The top of a pump rotor floats between magnet rings with a 0.5 mm gap. Under a shock this pin, fixed to the rotor, must land in a safety bearing before the magnets touch.
- Speed 60,000 rpm, in high vacuum, no lubricant.
- Shaft: a blind hole, Ø6 mm and 12 mm deep, in the flat floor of a cup. Heights are from that floor.
- Safety bearing: 5 mm bore, fixed in a post, from 5 to 10 mm. Contact after 0.2 mm of sideways movement.
- Under the bearing: the post's end face at 3 mm, with a ring of 9.6 mm bore from 3 to 5 mm.
- When the main bearing's nut is off for service, the magnets lift the rotor with an estimated 15 N beyond its weight at first. Their push grows as it rises, from 26 N at 0.15 mm of offset to about 26 × 0.65 / 0.15 = 113 N at 0.65 mm, which is about 100 N beyond its weight. The pin must stop it after 0.5 mm.
- Trapped air must be able to escape.
- Quantity: 1,500 a year.

At the moment of landing the bearing stands still and the pin's surface slides in it at π × 0.0046 × 1,000 = 14 m/s, dry. That calls for a hard, smooth surface, so the pin is turned from 420 stainless, hardened and ground.

The tip is 4.6 mm across, which gives 0.2 mm of play all round in the 5 mm bore. It ends at 10.5 mm, so the bearing is loaded over its whole length.

Below the tip a 6.8 mm shoulder stands at 4.5 mm, 0.5 mm under the bearing. It stops the rotor when the magnets lift it. The 100 N at the stop presses the collar onto the cup's floor, so the press fit need not carry it.

The shank is 6.03 mm in a 6 mm hole, a press fit 10 mm long. A collar of 8 mm sits on the cup's floor and sets the height; at 2 mm thick it stays 1 mm below the post. The 2 mm bore through the whole pin vents the space left under the shank.

The model, in FreeCAD:

```python
"""Landing pin."""

import FreeCAD as App
import Part
from FreeCAD import Vector

EDGE = 0.3  # break on turned edges
Z_CUP = 141
PIN_TIP = 4.6
PIN_SEAT = 10
PIN_OUT = 10.5
PIN_VENT = 2
PIN_SHANK = 6.03
PIN_STOP = 6.8
LIFT = 0.5
Z_POST = 144
SAFETY_KEEPER = (9.6, 13, 2)

PIN_STOP_H = Z_POST + SAFETY_KEEPER[2] - LIFT - Z_CUP

# diameter, height
LANDING_PIN = [
    (PIN_VENT, -PIN_SEAT + EDGE), (PIN_VENT + 2 * EDGE, -PIN_SEAT),
    (PIN_SHANK - 2 * EDGE, -PIN_SEAT), (PIN_SHANK, -PIN_SEAT + EDGE),
    (PIN_SHANK, 0),
    (8 - 2 * EDGE, 0), (8, EDGE),
    (8, 2),
    (PIN_STOP, 2),
    (PIN_STOP, PIN_STOP_H - EDGE), (PIN_STOP - 2 * EDGE, PIN_STOP_H),
    (PIN_TIP, PIN_STOP_H),
    (PIN_TIP, PIN_OUT - EDGE), (PIN_TIP - 2 * EDGE, PIN_OUT),
    (PIN_VENT + 2 * EDGE, PIN_OUT), (PIN_VENT, PIN_OUT - EDGE),
]  # the bore vents its seat

points = [Vector(d / 2, 0, z) for d, z in LANDING_PIN]
section = Part.Face(Part.makePolygon(points + points[:1]))

result = section.revolve(Vector(0, 0, 0), Vector(0, 0, 1), 360)
Part.show(result)
```
